Flasks on a shaking platform are wedged between padded cross-bars. A side piece at each end of the bars holds them; one design must serve left and right. Origin: the platform's middle, level with its slide screws; y rearward, z up.

- It stands against the tray's side, which spans y ±195 and z −17 to 21. M4 screws pass through both into the slide at y −118, 22 and 162. An M10 lock passes through at y −164, z 0.
- Bars sit at z 139 or z 97. They must slide from y −187 to 183 at the upper height and from −160 to 180 at the lower.
- M6 knobs clamp the bars, which are 0.5 mm shorter than the space between the two side pieces.
- The flasks push one bar with up to 79 N, half at each end.
- The platform draws out over a dam at z −37.
- Cultures, standing from z 23 up, should show from the side.
- 50 °C; wiped with 70% ethanol.
- 1600 a year.

A flat plate fits either side without a left and a right version. It is laser-cut from 2 mm steel and powder-coated against spills and wiping.

Two slots, 6.5 mm wide for the M6 knobs, give the two bar heights. The knobs squeeze the plates against the bar's ends, and friction holds it anywhere along the slot. Each plate must bend in 0.25 mm for that. Over the 118 mm from the tray up to the upper slot this takes at most 3 × 210 000 × 267/118³ × 0.25 = 26 N, and over the 76 mm up to the lower slot 96 N, both easy for a knob.

The plate is 172 mm high. Its upper front juts 12 mm ahead of the tray, which leaves 17 mm of steel in front of the upper slot; without it there would be under 5 mm. The lower edge is level with the tray's, 20 mm above the dam.

The slide screws have 5 mm holes, so the plate can settle before they are tightened. The lock's hole is 10.2 mm.

The side view is missed: the plate hides the lowest 132 mm of each flask. Windows must be cut through it from z 23 to 85, which leaves 9 mm of steel under the lower slot, with upright ribs between them to carry the bars.

CAD program (OpenSCAD, mm):

```openscad
// Cheek. Heights here start at the bench, 169 mm below the brief's origin.

$fn = 96;

THICK = 2;
TRAY_D = 390;
TRAY_LOW = 152;
CHEEK_TOP = 324;
CHEEK_NOSE = 12;
NOSE_Z = [231, 250];
SLOT_Z = [308, 266];
SLOT_FRONT = [-187, -166];
SLOT_BACK = 183;
SLOT_W = 6.5;
SLIDE_Z = 169;
SLIDE_Y = 22;
SLIDE_PITCH = 140;
LOCK_Y = -164;
SLIDE_LINE = [for (k = [-1, 0, 1]) [SLIDE_Y + k * SLIDE_PITCH, SLIDE_Z]];

y = TRAY_D / 2;
nose = -TRAY_D / 2 - CHEEK_NOSE;

module pierce(places, d) {
    for (p = places)
        translate(p) circle(d = d);
}

// Rounds outer and inner corners alike
module fillet(r) {
    offset(r = r) offset(delta = -r)
        offset(r = -r) offset(delta = r)
            children();
}

module slot(front, back, z, w) {
    hull()
        pierce([[front, z], [back, z]], w);
}

module outline() {
    difference() {
        fillet(6)
            polygon([
                [-y, TRAY_LOW], [y, TRAY_LOW], [y, CHEEK_TOP],
                [nose, CHEEK_TOP], [nose, NOSE_Z[1]], [-y, NOSE_Z[0]]
            ]);
        for (i = [0, 1])
            slot(SLOT_FRONT[i], SLOT_BACK, SLOT_Z[i], SLOT_W);
        pierce(SLIDE_LINE, 5);
        pierce([[LOCK_Y, SLIDE_Z]], 10.2);
    }
}

module cheek() {
    rotate([90, 0, 90])
        linear_extrude(height = THICK, center = true)
            outline();
}

cheek();
```
